- Forms the top of a removable side hatch on a robot. It closes a piece of the body's wall and roofs a slot through which a safety scanner looks.
- Datum: y = 0 on the body's outer side face, y inwards; z = 0 at the slot's roof.
- The hatch ends in an upright 1.5 mm steel sheet, 280 mm wide. Its outer face is at y = 75 mm and its top edge at z = 0.
- The body wall above has a notch 281 mm wide, with its top edge at z = 29.5 mm. The lip must fill it flush with y = 0.
- Nothing may hang below z = 0 into the scanner's view.
- A hand may lift or press the outer edge with 50 N. Hands touch all outside edges.
- 600 a year.

Roof and wall piece meet at a right angle, so one bend in 1.5 mm DC01 makes both, and the part is welded to the hatch to come off with it.

The roof is 79.5 mm deep: 75 mm to the upright sheet, 1.5 mm across it, and 3 mm beyond for the weld. It lies on the sheet's top edge with all its metal above z = 0, so the scanner's slot stays free. The outer flange stands 29 mm high and flush with the side. Like the 280 mm length, it leaves an even 0.5 mm gap to the notch.

The roof is a cantilever from the upright. A 50 N pull at the outer edge gives 50 × 75 mm on a 280 × 1.5 mm section, 36 MPa, so it needs no rib.

The outside edges at the top and ends are ground 0.3 mm before coating.

The model, in CadQuery:

```python
"""Hatch lip. Welded onto the hatch, it roofs the slot and closes the notch in the body wall, here called the band.
It is drawn in the robot's place: y runs outwards from the robot's middle and z up from the ground, so the brief's datum lies at y = 460, z = 205."""

import cadquery as cq

WIDTH = 920
BAND_Z = 205
SLOT_DEPTH = 75
SKIN = 1.5
LAND = 3
EDGE_BREAK = 0.3  # ground off the cut edges that a hand meets, before they are coated
SIDE_Y = WIDTH / 2
CORE_Y = SIDE_Y - SLOT_DEPTH
HATCH_HALF, HATCH_TOP = 140, 234

# Section of a bent sheet: the inside radius is SKIN, the outside radius 2 * SKIN
lip = (
    cq.Workplane("YZ")
    .moveTo(CORE_Y - SKIN - LAND, BAND_Z)
    .lineTo(SIDE_Y - 2 * SKIN, BAND_Z)
    .tangentArcPoint((SIDE_Y, BAND_Z + 2 * SKIN), relative=False)
    .lineTo(SIDE_Y, HATCH_TOP)
    .lineTo(SIDE_Y - SKIN, HATCH_TOP)
    .lineTo(SIDE_Y - SKIN, BAND_Z + 2 * SKIN)
    .tangentArcPoint((SIDE_Y - 2 * SKIN, BAND_Z + SKIN), relative=False)
    .lineTo(CORE_Y - SKIN - LAND, BAND_Z + SKIN)
    .close()
    .extrude(HATCH_HALF, both=True)
)

# The outer face's cut edges, but not the bend; the chamfer runs on round the bend and along the ends
lip = lip.faces(">Y").edges("not <Z").chamfer(EDGE_BREAK)

result = lip
```
